- Job: joins the two side walls of a robot's base and carries its table drive.
- Datum: middle of the top face (right / front to back / down, mm).
- Side walls: inner faces 508 apart, each with 6.6 mm countersunk holes 12 to the front, 51 down, and 12 to the back, 10 down.
- Drive bed on the top face: 5.5 mm holes 55 to each side; a 4 mm pin 44 to the left.
- A lock screw in the bed ends level with the top face, 8 to the front on the midline. It mustn't bear on this part.
- Leads pass below, from 62 down.
- Load: up to 150 N at midspan, with the table over one member. The table's height should vary by less than 0.05 mm from this.
- Indoors, dry.
- Quantity: 800 a year.

A hollow extrusion in 6063-T6 gives a stiff bar with screw ports already in its ends, so no brackets are needed. The section is 40 wide and 60 high, which leaves 2 above the leads.

Its second moment is about 396,000 mm⁴ without the ports, which only add to it. At midspan 150 N bends it by 150 × 508³ / (48 × 69,000 × 396,000) = 0.015 mm, within the 0.05 allowed.

Three walls are 4 thick. The top is 7, because the bed's M5 screws need thread there. Two ports in opposite corners take M6, tapped 16 deep at each end; set apart diagonally, they also stop the bar from turning. The pin's hole is reamed at 4. A 9 mm hole under the lock screw gives its tip room; both members have it, so they stay interchangeable.

The model, in FreeCAD:

```python
"""Cross member. The middle of its top face is at (0, 0, 111); x points right, y to the back and z up."""

import math
import FreeCAD as App
import Part
from FreeCAD import Vector

UP = Vector(0, 0, 1)
RIGHT = Vector(1, 0, 0)
BOTH = (-1, 1)
CORE = {3: 2.5, 4: 3.3, 5: 4.2, 6: 5.0, 8: 6.8}
DOWEL_D = 4
BASE_X = 260
BASE_Y, BASE_REAR = 37, 597  # ends of the side profiles
SIDE_WEB = 6
MEMBER_Y, MEMBER_W, MEMBER_Z, MEMBER_TOP, MEMBER_LID = (80, 490), 40, 51, 111, 7
MEMBER_PORTS = [(-12, 60), (12, 101)]
BED_SCREW_X = 55
WEB_T = 8
SLIDER_LOCK_X = -245
Y_AXIS = App.Placement(Vector(0, (BASE_Y + BASE_REAR) / 2, MEMBER_TOP + WEB_T), App.Rotation(UP, 90))
BED_DOWELS = [(y - Y_AXIS.Base.y, 44, -WEB_T) for y in MEMBER_Y]  # they set Y square to the cross members


def seen(frame, point):
    """A point of that frame, in the product's coordinates."""
    return frame.multVec(Vector(*point))


def panel(x0, x1, y0, y1, z0, z1, radius):
    """A bar along x with rounded long edges."""
    bar = Part.makeBox(x1 - x0, y1 - y0, z1 - z0, Vector(x0, y0, z0))
    return bar.makeFillet(radius, [e for e in bar.Edges if abs(e.BoundBox.XLength - (x1 - x0)) < 0.01])


def along_x(edges, length):
    """Extrudes a closed profile drawn in (y, z)."""
    return Part.Face(Part.Wire(edges)).extrude(RIGHT * length)


def drill(body, points, way, d, depth):
    """Holes that open toward way."""
    for p in points:
        body = body.cut(Part.makeCylinder(d / 2, depth, Vector(*p), way * -1))
    return body


def tap_through(body, points, way, m, depth):
    return drill(body, points, way, m, depth)


def screw_port(m, wall, x0, length, y, z, angle):
    """Screw port of a profile, at the thread's core size, open toward angle; its root lies behind.

    Gives its full body, its bore and its slot.
    """
    centre = Vector(x0, y, z)
    a = math.radians(angle)
    ahead = Vector(0, math.cos(a), math.sin(a))
    side = Vector(0, -math.sin(a), math.cos(a))
    r = CORE[m] / 2 + wall

    right, left = centre - side * r, centre + side * r
    root = ahead * (-1.5 * r)
    body = along_x([
        Part.Arc(right, centre + ahead * r, left).toShape(),
        Part.LineSegment(left, left + root).toShape(),
        Part.LineSegment(left + root, right + root).toShape(),
        Part.LineSegment(right + root, right).toShape(),
    ], length)

    bore = Part.makeCylinder(CORE[m] / 2, length, centre, RIGHT)

    right, left = centre - side * (CORE[m] / 4), centre + side * (CORE[m] / 4)
    reach = ahead * (r + 0.2)
    slot = along_x(Part.makePolygon([right, right + reach, left + reach, left, right]).Edges, length)
    return body, bore, slot


def member_profile(x0, x1):
    half = MEMBER_W / 2
    outside = panel(x0, x1, -half, half, MEMBER_Z, MEMBER_TOP, 2)
    inside = panel(x0, x1, 4 - half, half - 4, MEMBER_Z + 4, MEMBER_TOP - MEMBER_LID, 2)
    ports = [screw_port(6, 3.5, x0, x1 - x0, *at, angle) for at, angle in zip(MEMBER_PORTS, (45, -135))]
    for body, bore, slot in ports:
        inside = inside.cut(body)
    profile = outside.cut(inside)
    for body, bore, slot in ports:
        profile = profile.cut(bore).cut(slot)
    return profile.removeSplitter()


MEMBER_DOWEL = (seen(Y_AXIS, BED_DOWELS[0]).x, 0, MEMBER_TOP)

half = BASE_X - SIDE_WEB
member = member_profile(-half, half)
for s in BOTH:
    member = tap_through(member, [(s * half, y, z) for y, z in MEMBER_PORTS], RIGHT * s, 6, 16)
member = tap_through(member, [(s * BED_SCREW_X, 0, MEMBER_TOP) for s in BOTH], UP, 5, MEMBER_LID)
member = drill(member, [MEMBER_DOWEL], UP, DOWEL_D, MEMBER_LID)
member = drill(member, [(0, seen(Y_AXIS, (SLIDER_LOCK_X, 0, 0)).y - MEMBER_Y[0], MEMBER_TOP)], UP, 9, MEMBER_LID)  # room under the idler's lock screw

result = member.removeSplitter()
Part.show(result)
```
